In a two-stage planetary gearbox, this part takes the torque of the first stage's three planets and passes it to the second stage's sun.

- The planets run on pins 1.8 mm from the axis, evenly spaced. A pin is 0.8 across; its knurled end, 0.86 across and 0.8 long, must be held firmly.
- The sun has a plain hub, 2.03 across and 0.9 long, behind a collar 2.4 across. The hub must not reach the face on which the planets run.
- Room: a toothed bore of 5.8 around it, and 1.2 between the planets of both stages.
- Torque 9.6 mN m at up to 9,260 rpm, greased. It has no bearing of its own and centres itself on its planets.

A plain disc does the whole job. It is 1.0 mm thick, which leaves play in the 1.2 available, holds the full knurl of each pin, and keeps the sun's hub 0.1 below the running face. At 5.4 across it clears the ring's teeth by 0.2 all round, so it can float.

Each pin carries only 9.6 / (3 x 1.8) = 1.8 N, and the press fits decide the material. Between the 2.02 centre hole and the 0.8 pin holes just 0.39 mm remains, and 0.5 outside them, so I use 42CrMo4 rather than a soft metal that would give way under the knurls.

The disc is turned from bar and the pin holes are drilled, because the knurls bite into a drilled wall. The centre hole is reamed to 2.02: it sets how true the sun runs. A plain 2.0 is too tight for that: the hub's 0.03 of interference would be 1.5% of the diameter, the disc takes most of it, and 42CrMo4 yields at about 0.4%, so the 0.4 walls would give and the pins shift. The 0.01 left at 2.02 is a usual press fit at this size. It stretches the disc by about 0.4%, to the edge of yield, and even at a pressure of 200 N/mm² and a friction of 0.1 it holds 0.1 x 200 x (pi x 2.02 x 0.9) x 1.01 = 115 mN m, against the 9.6 needed. One edge is bevelled by 0.1.

CAD program (CadQuery, mm):

```python
"""Middle carrier."""

import cadquery as cq

EDGE = 0.1
MODULE = 0.1
SUN_TEETH = 12
PLANET_TEETH = 24
PLANETS = 3
ORBIT = MODULE * (SUN_TEETH + PLANET_TEETH) / 2
CARRIER_D = 5.4
CARRIER_T = 1
PIN_D = 0.8
SEAT_D = 2.02  # reamed, 0.01 under the sun's hub

result = (
    cq.Workplane("XY")
    .circle(CARRIER_D / 2)
    .extrude(CARRIER_T)
    .faces("<Z")
    .edges()
    .chamfer(EDGE)
    .faces(">Z")
    .workplane(origin=(0, 0, CARRIER_T))
    .polarArray(ORBIT, 0, 360, PLANETS)
    .hole(PIN_D)
    .faces(">Z")
    .workplane(origin=(0, 0, CARRIER_T))
    .hole(SEAT_D)
)
```
